At the front of each rubber track, a pair of discs on a common hub turns the belt round and keeps it in line. Design the disc; 400 are needed a year. From the track's mid-plane, the hub's shoulder, 66 mm in diameter, faces outward at 26 mm, and its 59.94 mm seat runs from there to 42 mm. The belt's inner face must run at 95 mm radius. Its guide lugs start at 44 mm from the mid-plane, stand 24 mm inward from the belt, and rub the disc sideways toward the shoulder in turns. In reverse at peak drive the belt presses on each disc with about 1,700 N. Water, grit and soot are constant.

The belt sets the 190 mm diameter and the hub the 60 mm bore. Between shoulder and lugs there are 18 mm; the disc takes 16, which leaves the lugs 2 mm of running room and gives the belt a broad tread.

The blank is laser-cut from 6061 plate with its holes, then turned so that rim and bore run true. Six 42 mm holes on a 126 mm circle save weight. They leave 12 mm round the bore, 11 mm under the rim and 21 mm between holes, all 16 mm thick, to carry the 1,700 N.

The bore has 0.06 mm of clearance for retaining compound. A press fit would squeeze the hub and any bearing seats inside it. The lugs push the disc onto its shoulder, so the compound isn't alone in holding it. Chamfers of 1.5 mm ease the rim's edges past the lugs.

CAD program (CadQuery, mm):

```python
"""Idler disc."""

import cadquery as cq

IDLER_R = 95
DISC_IN, DISC_OUT = 26, 42

IDLER_HOLES = (126, 42)  # pitch circle, diameter
IDLER_SEAT = 60

result = (
    cq.Workplane("XY", origin=(0, 0, DISC_IN))
    .circle(IDLER_R)
    .circle(IDLER_SEAT / 2)
    .extrude(DISC_OUT - DISC_IN)
    .edges(cq.selectors.RadiusNthSelector(-1))
    .chamfer(1.5)
    .edges(cq.selectors.RadiusNthSelector(0))
    .chamfer(0.8)
    .faces(">Z")
    .workplane(origin=(0, 0, DISC_OUT))
    .polarArray(IDLER_HOLES[0] / 2, 30, 360, 6)
    .hole(IDLER_HOLES[1])
)
```
